To tighten the belt of a small linear slide, an M4 bolt pulls the idler's carrier outward. Something fixed has to take that bolt's head; that is this part.

Requirements:
- It sits under the slide's floor, 3.5 mm thick, which has two countersunk M4 holes 31 mm apart, on a line 22 mm outward of the idler's axis.
- The bolt runs along the slide on its centre line, 4 mm below the floor. Its head is 2.8 mm high and faces outward.
- A notch in the floor, 17 mm wide on the centre line, runs 42.5 mm in from the slide's end. Through it a spanner reaches the bolt's head from above.
- The slide ends 31 mm outward of the idler's axis, and an end plate closes it there.
- The carrier's end comes to 15.5 mm outward of the axis and needs at least 2 mm more to tighten.
- There is room for 61 mm of width and 22 mm of depth.
- The bolt pulls with up to 200 N.
- Four to a machine, 1,200 a year.

Along the slide, carrier and end plate leave 15.5 mm. An 8 mm lug centred on its screws spans 18 to 26 mm from the idler's axis. That gives the carrier 2.5 mm to move, and the bolt's head ends 2.2 mm short of the end plate.

The lug is a plain bar, 44 x 8 x 8 mm, milled from 6061-T6 plate. The bolt passes through a 4.5 mm clearance hole at mid-height, so all the thread is in the carrier and turning the bolt moves only that.

The lug bends between its two screws. At the bolt's hole 3.5 mm of height is left, so W = 3.5 x 8² / 6 = 37 mm³, and 200 x 31 / 4 / 37 gives 42 MPa, far below the alloy's yield.

The two M4 threads go right through. Screws from above pull the lug flat against the floor, and their heads stay flush on the belt's side.

The part in build123d (millimetres):

```python
"""Jack lug. The origin is the middle of its lower face, 22 mm outward of the idler's axis; -X points outward, and the top face, z = 8, lies against the floor."""

import math
from collections import namedtuple
from build123d import *

PITCH = {3: 0.5, 4: 0.7, 5: 0.8, 6: 1, 8: 1.25}
TAP_DRILL = {3: 2.5, 4: 3.3, 5: 4.2, 6: 5, 8: 6.8}
CLEARANCE = {3: 3.4, 4: 4.5, 5: 5.5, 6: 6.6, 8: 9}
COUNTERBORE = {3: 6, 4: 8, 5: 9.5, 6: 11}
COUNTERSINK = {3: 6.72, 4: 8.96}  # ISO 10642
DRILL_POINT = 140
REAM_STOCK = 0.2
PLATE_SCREWS = (40, 31)
TENSION_W = 44
TENSION_T = 8
LUG_L = 8
WAYS = {"+X": (1, 0, 0), "-X": (-1, 0, 0), "+Y": (0, 1, 0), "-Y": (0, -1, 0), "+Z": (0, 0, 1), "-Z": (0, 0, -1)}
DOWN = (Align.CENTER, Align.CENTER, Align.MAX)
Holes = namedtuple("Holes", "kind size face at depth sink rim", defaults=(0, 0))
Windows = namedtuple("Windows", "length width radius face at depth blind", defaults=(False,))


def pair(distance, about=0):
    return (about - distance / 2, about + distance / 2)


def outline(*corners):
    """A sketch through corners (a, b), or (a, b, radius) where they are rounded."""
    with BuildSketch() as shape:
        Polygon(*[c[:2] for c in corners], align=None)
        for radius in sorted({c[2] for c in corners if len(c) == 3}):
            fillet([v for v in shape.vertices() if any(c[2:] == (radius,) and math.dist(c[:2], (v.X, v.Y)) < 1e-4 for c in corners)], radius)
    return shape.sketch


def patch(a0, a1, b0, b1, *radius):
    return outline((a0, b0, *radius), (a1, b0, *radius), (a1, b1, *radius), (a0, b1, *radius))


def on_face(face, at):
    return Plane(at, x_dir=(0, 1, 0) if "X" in face else (1, 0, 0), z_dir=WAYS[face])


def core_of(holes):
    """The drill and its depth, for a blind hole that is tapped or reamed."""
    return (TAP_DRILL[holes.size], holes.depth + 3 * PITCH[holes.size]) if holes.kind == "blind" else (holes.size - REAM_STOCK, holes.depth + 1)


def mouth_of(holes):
    return COUNTERBORE[holes.size] if holes.kind == "bored" else holes.size


def machine(*features):
    """Cuts holes and windows into the part that is being built."""
    for f in features:
        planes = [on_face(f.face, p) for p in f.at]
        if isinstance(f, Windows):
            with BuildSketch(*planes) as opening:
                if 2 * f.radius < f.width:
                    RectangleRounded(f.length, f.width, f.radius)
                elif f.length > f.width:
                    SlotOverall(f.length, f.width)
                else:
                    Circle(f.radius)
            extrude(opening.sketch, f.depth, dir=-Vector(WAYS[f.face]), mode=Mode.SUBTRACT)
            continue
        with Locations(*planes):
            if f.kind == "sunk":
                CounterSinkHole(CLEARANCE[f.size] / 2, COUNTERSINK[f.size] / 2, f.depth, 90)
            elif f.kind == "bored":
                CounterBoreHole(CLEARANCE[f.size] / 2, COUNTERBORE[f.size] / 2, f.sink, f.depth)
            else:
                Cylinder(f.size / 2, f.depth, align=DOWN, mode=Mode.SUBTRACT)
            if f.rim:
                Cone(mouth_of(f) / 2 - f.rim, mouth_of(f) / 2 + f.rim, 2 * f.rim, align=DOWN, mode=Mode.SUBTRACT)
            if f.kind in ("blind", "dowel"):
                core, deep = core_of(f)
                Cylinder(core / 2, deep, align=DOWN, mode=Mode.SUBTRACT)
                with Locations((0, 0, -deep)):
                    Cone(0, core / 2, core / 2 / math.tan(math.radians(DRILL_POINT / 2)), align=DOWN, mode=Mode.SUBTRACT)


def plate_of(shape, thickness, z=0, mode=Mode.ADD):
    extrude(Plane.XY.offset(z) * shape, thickness, dir=(0, 0, 1), mode=mode)


def lug_outline():
    return patch(*pair(LUG_L), *pair(TENSION_W), 1)


JACK_HOLE = Holes("plain", CLEARANCE[4], "-X", [(-LUG_L / 2, 0, TENSION_T / 2)], LUG_L)  # a spanner reaches the jack bolt through the floor's notch
LUG_CUTS = [JACK_HOLE, Holes("tapped", 4, "+Z", [(0, y, TENSION_T) for y in pair(PLATE_SCREWS[1])], TENSION_T)]

with BuildPart() as lug:
    plate_of(lug_outline(), TENSION_T)
    machine(*LUG_CUTS)

result = lug.part
```
